A coil rests with 123 kN on a soft pad, 112 mm along the coil's axis, 236 mm across and 38 mm thick, at the toe of a tong's leg, and this piece holds that pad and comes off with it when it is worn. It lies on a 30 mm steel seat that is open from below, between two leg plates with inner faces 166 mm apart, and its top has to be level with the plates' edges, 12 mm above the seat, since the pad bears on those too. On the pad's centre, a sprung plunger passes through with a coil spring of 44 mm outside diameter. Forty a year, indoors, with oil from the coils.

The pad wears out, so it is bonded to a steel plate that a fitter can unscrew. S355 plate of 12 mm brings the top level with the leg plates, and its share of the load goes straight through it into the seat, without bending it.

At 163 mm across it has 1.5 mm of play on each side between the leg plates. Along the coil it is as long as the pad, 112 mm. A 52 mm hole in the middle leaves 4 mm round the spring.

Four M10 threads, 30 mm along and 55 mm across from the centre, take screws from under the seat, so no screw head can ever touch a coil. The plate is laser cut and tapped. It is painted all over except on the face to which the pad is bonded.

The part in build123d (millimetres):

```python
"""Shoe backing. Lies between the leg's plates, level with their toes."""

from build123d import *

PLATE_T = 25
LEG_T = 35
CORE_T = 90
BUSH_FLANGE = 5
SIDE_PLAY = 1.5
ARM_IN = CORE_T / 2 + BUSH_FLANGE + SIDE_PLAY
ARM_OUT = ARM_IN + PLATE_T
LEG_IN = ARM_OUT + BUSH_FLANGE + SIDE_PLAY
LEG_OUT = LEG_IN + LEG_T
SHOE_BACKING_T = 12
SHOE_PAD = (112, 2 * LEG_OUT, 38)
SHOE_SCREWS = [(x, y) for x in (-30, 30) for y in (-55, 55)]  # from below, into the pad's steel backing
PLUNGER_ROOM = 52


def drill(places, d, depth=None):
    with Locations(*places):
        Hole(d / 2, depth)


with BuildPart() as part:
    with BuildSketch():
        RectangleRounded(SHOE_PAD[0], 2 * (LEG_IN - SIDE_PLAY), 4)
    extrude(amount=SHOE_BACKING_T)
    drill([(0, 0)], PLUNGER_ROOM)
    drill(SHOE_SCREWS, 10)

result = part.part
```
